Just behind a robot arm's elbow, an aluminium yoke needs a skin, made as two halves that meet on the arm's middle plane; this is one half, wanted 500 times a year. Measured back from the elbow axis, the upper arm's skin ends at 80.3 mm with a section 77 mm wide and 62 mm deep, and turns against this one; the yoke is 32 mm deep, reaches 18 mm to the side and has an M2.5 thread there at 57 mm. Clamp ears on its front, from 74 to 55.5 mm, stand out to 22.5 mm from the arm's axis, and their screw heads reach 11 mm to the side; on this half's side a stop lug, from 78 to 65 mm, reaches 23 mm. From 50 mm on toward the elbow, the yoke and its side plates reach 31 mm to the side. A 3 mm cable passes behind the yoke, within 14 mm of the middle plane. The forearm's round end, 66 mm across at the middle plane and 64 mm further out, turns about the elbow axis, and the forearm folds 125 degrees to the front, with a metal stop 1 degree further, and 60 degrees to the back; people may touch the skin, but it carries no load.

At 500 a year a simple two-plate mould makes sense, so the half is PC-ABS with a 2 mm wall that pulls straight away from the middle plane. Its outside has 1.5 degrees of draft, but only 0.6 degrees where the front is cut back for the forearm.

It starts 79.7 mm behind the elbow, leaving a 0.6 mm seam to the upper arm's skin, whose section it continues. Toward the elbow the front drops from about 31 mm to 15 mm, which makes room for the folding forearm. There the skin ends some 31 mm behind the elbow axis; at the back it runs on to about 20 mm.

From 50 mm behind the elbow to its end, the front is cut back by about 0.5 mm on the outside, which leaves over 1 mm of wall. With the full skin, about 0.5 mm would be left between the two skins at 125 degrees, and at the metal stop they would press 0.3 mm into each other. The cut alone gives only 0.2 mm at the stop, too little for two mouldings, so the designer of the forearm's skin is asked to take 0.3 mm off its front where the two meet; then about 0.5 mm is left.

The closing fold can also crush a finger: the elbow's drive, rated 18 N m and with a peak of 36 N m, presses there with some 400 to 800 N at 46 mm from its axis. In the fold to the back, the gap between the edges of the two skins closes from about 40 mm to 7 mm, with no less force. No shape of this skin cures that, so the controller's programmer is asked to stop the fold, with people in reach, at 80 degrees to the front and at 25 degrees to the back, which keeps open the 25 mm that a finger needs.

A round opening clears the forearm's end by about 1.5 mm at the narrowest and 2.3 mm at the seam. Its edge leans 3 degrees, because the mould's halves shut on each other there.

One M2.5 screw holds the half. Its boss stands on the yoke's side and its head lies sunk in the skin. Two 1.5 mm cross ribs hug the yoke, to keep the shell from swinging about the screw. The one 64 mm behind the elbow would fall short alone: it has 0.2 mm of play only 7 mm from the screw, so the shell could swing 1.5 degrees, which would move its end 0.8 mm and shut the 0.6 mm seam. The second therefore stands 35 mm behind the elbow, from 25 mm outward, 0.2 mm clear of the flanks of the yoke and its plate, which lie there 14 mm to the back and 10 mm to the front. Over the 29 mm between the two ribs, that leaves 0.8 degrees, or 0.4 mm at the seam.

The front wall clears the corner of the yoke's clamp ears by less than 0.1 mm, which a moulding cannot keep. The yoke's designer is asked to chamfer the ears' outer edge nearest the elbow by 1 mm, which gives about 0.4 mm.

CAD program (CadQuery, mm):

```python
"""Elbow root shell drive side."""

import math
import cadquery as cq

UPPER_ARM = 310
YOKE_HALF = 16
YOKE_WIDE = 18
PLATE_BACK, PLATE_FRONT, PLATE_FACE = -14, 10, 31  # flanks and outer face of the yoke's side plate
WALL = 2
DRAFT = 1.5
END_DRAFT = 0.6
RIB = 1.5
RIB_ROOT = 0.5
SEAM = 0.2
SHUT_OFF = 3  # draft of the inside at the rim, and of the windows' edges: the mould's halves shut on each other there
GATE_STAGGER = 4
GATE_RELIEF = (4, 0.4)
ROOT_GATE = (-52, -1)
FACET = 0.5
ROOT_ROWS = [(-84, -30.7, 31.7, 38.4, 3.4), (-68, -29.5, 29.7, 37.9, 3.6), (-55, -28.5, 24.5, 37.4, 4), (-40, -28, 18.4, 37.1, 5.5), (-14, -28, 8.5, 36.7, 6)]
UPPER_SEAM = 230
ROLL_GAP = 0.3
ELBOW_DISH = (32, 41)
ROOT_SCREW = (-57, 0)
Y, Z = cq.Vector(0, 1, 0), cq.Vector(0, 0, 1)


def slope(angle):
    return math.tan(math.radians(angle))


def revolved(points):
    """A lathe outline of (r, z), turned about Z."""
    return cq.Workplane("XZ").polyline(points).close().revolve(360, (0, 0, 0), (0, 1, 0))


def arch_points(x, y0, y1, high, n, floor, lean, flare=0):
    """An arch across X from the floor up to high. n: 2 an ellipse, 6 nearly square. flare adds to the lean at its feet."""
    y, half, rise = (y0 + y1) / 2, (y1 - y0) / 2, high - floor
    points = []
    for k in range(401):
        t = k * math.pi / 400
        up = math.sin(t) ** (2 / n) if 0 < k < 400 else 0
        across = (half - lean * rise * up + flare * rise * max(0.5 - up, 0) ** 2) * math.copysign(abs(math.cos(t)) ** (2 / n), math.cos(t))
        points.append(cq.Vector(x, y + across, floor + rise * up))
    return points


def fair_curve(fine, spans):
    """A spline of even spans along closely set points."""
    run = [0]
    for a, b in zip(fine, fine[1:]):
        run.append(run[-1] + (b - a).Length)
    points = [fine[0]]
    for k in range(1, spans):
        s = run[-1] * k / spans
        i = sum(length <= s for length in run) - 1
        points.append(fine[i] + (fine[i + 1] - fine[i]) * ((s - run[i]) / (run[i + 1] - run[i])))
    points.append(fine[-1])
    ways = [(b - a).normalized() * (run[-1] / spans) for a, b in (fine[:2], fine[-2:])]
    return cq.Edge.makeSpline(points, tangents=ways, parameters=list(range(spans + 1)), scale=False)


def half_section(fine, spans=12, facet=0):
    """An arch, closed along its floor; with facet, its two shoulders are cut flat so deep."""
    arcs = [fine]
    for way in (Z + Y, Z - Y) if facet else ():
        rest = arcs.pop()
        rise = [p.dot(way.normalized()) for p in rest]
        level = max(rise) - facet
        first, *_, last = (k for k, h in enumerate(rise) if h > level)
        start, end = (rest[a] + (rest[b] - rest[a]) * ((level - rise[a]) / (rise[b] - rise[a])) for a, b in ((first - 1, first), (last, last + 1)))
        arcs += [rest[:first - 1] + [start], [end] + rest[last + 2:]]
    edges = []
    for arc, after in zip(arcs, arcs[1:] + arcs[:1]):
        edges += [fair_curve(arc, spans // len(arcs)), cq.Edge.makeLine(arc[-1], after[0])]
    return cq.Wire.assembleEdges(edges)


def even(rows, step=9):
    """Rows at even steps, on curves that pass through the given ones and never overshoot them."""
    rates = [[(v - u) / (b[0] - a[0]) for u, v in zip(a, b)] for a, b in zip(rows, rows[1:])]
    slopes = [rates[0], *([2 * p * q / (p + q) if p * q > 0 else 0 for p, q in zip(a, b)] for a, b in zip(rates, rates[1:])), rates[-1]]
    count, out = round((rows[-1][0] - rows[0][0]) / step), []
    for i in range(count + 1):
        x = rows[0][0] + (rows[-1][0] - rows[0][0]) * i / count
        k = min(sum(row[0] <= x for row in rows), len(rows) - 1) - 1
        h = rows[k + 1][0] - rows[k][0]
        t = (x - rows[k][0]) / h
        out.append([(1 + 2 * t) * (1 - t) ** 2 * a + t * (1 - t) ** 2 * h * p + t * t * (3 - 2 * t) * b + t * t * (t - 1) * h * q
                    for a, b, p, q in zip(rows[k], rows[k + 1], slopes[k], slopes[k + 1])])
    return out


def half_body(rows, wall=0, facet=0):
    """The +Z half of a limb, drafted from its parting plane and reaching a little under it; with wall, the room inside."""
    flare = slope(SHUT_OFF - DRAFT) * wall / WALL
    sections = [half_section(arch_points(x, back + wall, front - wall, half - wall, n, -1 - wall / 2, slope(DRAFT), flare=flare), facet=facet)
                for x, back, front, half, n in even(rows)]
    return cq.Workplane(obj=cq.Solid.makeLoft(sections))


TOP, BELOW, BOSS_R, WELL_R, WELL = 50, -3, 3.9, 2.5, 2.9


def skin_height(rows, x, y):
    """How far the skin stands from the parting plane at x, y."""
    _, back, front, half, n = min(even(rows, 1), key=lambda row: abs(row[0] - x))
    return half * (1 - abs((2 * y - back - front) / (front - back)) ** n) ** (1 / n)


def screw_seat(rows, x, y):
    return round(skin_height(rows, x, y) - WELL, 1)


def screw_boss(rows, x, y, foot):
    """A boss that stands on the frame at foot, and the well and hole of its screw."""
    seat = screw_seat(rows, x, y)
    boss = revolved([(0, foot), (2.8, foot), (3.1, seat - 2.5), (BOSS_R, seat - 1.6), (BOSS_R + 0.2, TOP), (0, TOP)])
    well = revolved([(0, foot - 0.5), (1.4, foot - 0.5), (1.6, seat), (WELL_R, seat), (WELL_R + 0.3, TOP + 1), (0, TOP + 1)])
    return boss.translate((x, y, 0)), well.translate((x, y, 0))


def rib(x, y0, y1, cutout, thick=RIB):
    """A cross rib that hugs the frame and leaves a cable way along the parting plane."""
    blade = (
        cq.Workplane("XZ", origin=(0, y1, 0))
        .polyline([(x - thick / 2 + 0.2, 3), (x + thick / 2 - 0.2, 3), (x + thick / 2 + 0.25, TOP), (x - thick / 2 - 0.25, TOP)])
        .close()
        .extrude(y1 - y0)
    )
    return blade.cut(cq.Workplane("YZ", origin=(x - 2, 0, 0)).polyline(cutout).close().extrude(4))


def stepped_gate(y0, y1, high, step, wide=27):
    """Hugs a frame from y0 to y1 above the height step, and stays wide under it."""
    return [(-wide - 1, BELOW), (wide + 1, BELOW), (wide, step), (y1 + 0.35, step), (y1 + 0.2, high + 0.2), (y0 - 0.2, high + 0.2), (y0 - 0.35, step), (-wide, step)]


def gate_relief(gate, side):
    """A shallow step in the rim, opposite the other half's gate."""
    x, half, top = gate[0] - side * GATE_STAGGER, GATE_RELIEF[0] / 2, SEAM / 2 + GATE_RELIEF[1]
    return (
        cq.Workplane("XZ")
        .polyline([(x - half - 1, BELOW), (x + half + 1, BELOW), (x + half, top), (x - half, top)])
        .close()
        .extrude(-60 * gate[1])
    )


side = 1
r, start = ELBOW_DISH[0] + 0.7, UPPER_SEAM + ROLL_GAP - UPPER_ARM

outer = half_body(ROOT_ROWS, 0, FACET)
room = half_body(ROOT_ROWS, WALL)
half_way = half_body(ROOT_ROWS, WALL / 2)

keep = (
    cq.Workplane("XY", origin=(0, 0, BELOW - 1))
    .polyline([(start, -45), (-19.5, -45), (-19.5, -10), (-29, 0), (-29, 13.6), (-46, 20.2), (start, 39)])  # takes 0.5 off the front, for the folded forearm
    .close()
    .extrude(TOP - BELOW + 1, taper=END_DRAFT)
)
window = revolved([(0, BELOW - 3), (r + (TOP - BELOW + 3) * slope(SHUT_OFF), BELOW - 3), (r, TOP), (0, TOP)])
boss, well = screw_boss(ROOT_ROWS, *ROOT_SCREW, YOKE_WIDE)

# the first rib is a slot in the room, rounded where it meets the skin
first = rib(-64, -50, 50, stepped_gate(-YOKE_HALF, YOKE_HALF, YOKE_WIDE, 13, 34))
room = (
    room.cut(first)
    .edges(cq.selectors.BoxSelector((-66, -50, 0), (-62, 50, TOP)))
    .filter(lambda e: e.Center().z > 20 or abs(e.Center().y) > 24)
    .fillet(RIB_ROOT)
)
second = rib(-35, -50, 50, stepped_gate(PLATE_BACK, PLATE_FRONT, PLATE_FACE, 25, 34))  # added as a post is: the plate's corner leaves no room for a root radius

half = (
    outer.intersect(keep)
    .cut(room)
    .cut(window)
    .cut(cq.Workplane("XY", origin=(0, 0, -10)).rect(200, 140).extrude(10 + SEAM / 2))
    .cut(gate_relief(ROOT_GATE, side))
    .union(boss.intersect(half_way))
    .union(second.intersect(half_way))
    .cut(well)
)

result = half
```
